We need the fixed block that ends a welding robot's turn about its vertical axis. Heights are from the floor and radii from that axis. The block sits inside an iron drum, on a flat 60 mm wide at radius 143. The flat leans 1.5 degrees inwards towards its top. Two 11 mm holes pass the 12 mm wall there, 28 mm apart at height 131.

A bar swings round inside the drum. It is 24 mm wide over its rubber-faced flanks and spans radius 117 to 132. The rubber covers heights 106 to 124. Each flank must land flat on the block when the bar's centre line is 9 degrees from the block's. In a crash it pushes sideways with up to 18 kN at radius 125.

Other turning parts reach radius 114.5, or 132 above height 129. Nothing may rise above 143. We build 1,500 a year.

The bar must land flat, so the nose's flanks slope at 9 degrees, parallel to the bar at contact. The tip is 13 mm wide, which puts each flank 12 mm from the bar's centre line at that moment: half the bar's width.

The nose reaches in to radius 118, 3.5 mm clear of the turning boss. Its top stops at height 125, under the wider parts and below the screw holes. At its root it is 18.4 mm wide and 18 high. 18 kN x 10 mm on 1,015 mm³ gives about 180 MPa, which C45 carries without yielding. A 5 mm radius eases the corner into the foot.

The foot is 48 x 34 x 8 mm, with two M10 threads right through, so the screws go in from outside the drum. The block is milled from bar and zinc plated.

CAD program (OpenSCAD, mm):

```openscad
// J1 stop. The origin lies on the drum's flat, midway between the screw holes: radius 143, height 130.7. x points in towards the turning axis, and z up along the leaning flat.

$fn = 96;
eps = 0.01;

J1_STOP_ANGLE = 9;

// foot: thick, wide, from and to
thick = 8;
wide = 48;
low = -24;
high = 10;
foot_radius = 3;

// nose: reach, width of its tip, and top
reach = 25;
tip = 13;
top = -6;
root_radius = 5.05;
tip_radius = 1;
root = tip / 2 + (reach - thick) * tan(J1_STOP_ANGLE);

// drum plugs
screw_size = 10;
screw_places = [-14, 14];

function arc(centre, r, from, to) =
    let (n = ceil($fn * abs(to - from) / 360))
    [for (i = [0 : n])
        let (a = from + (to - from) * i / n)
        centre + r * [cos(a), sin(a)]];

// An outline from its half at y > 0, symmetrical about the x axis.
module outline(half) {
    polygon(concat(half, [for (i = [len(half) - 1 : -1 : 0]) [half[i][0], -half[i][1]]]));
}

module foot() {
    translate([0, 0, low])
        linear_extrude(high - low)
            outline(concat(
                [[0, wide / 2]],
                arc([thick - foot_radius, wide / 2 - foot_radius], foot_radius, 90, 0)
            ));
}

module nose() {
    root_y = root - root_radius * tan(J1_STOP_ANGLE) + root_radius / cos(J1_STOP_ANGLE);
    tip_y = tip / 2 + tip_radius * tan(J1_STOP_ANGLE) - tip_radius / cos(J1_STOP_ANGLE);
    translate([0, 0, low])
        linear_extrude(top - low)
            outline(concat(
                [[thick / 2, root_y]],
                arc([thick + root_radius, root_y], root_radius, 180, 270 - J1_STOP_ANGLE),
                arc([reach - tip_radius, tip_y], tip_radius, 90 - J1_STOP_ANGLE, 0)
            ));
}

difference() {
    union() {
        foot();
        nose();
    }
    for (y = screw_places)
        translate([-eps, y, 0])
            rotate([0, 90, 0])
                cylinder(d = screw_size, h = thick + 2 * eps);
}
```
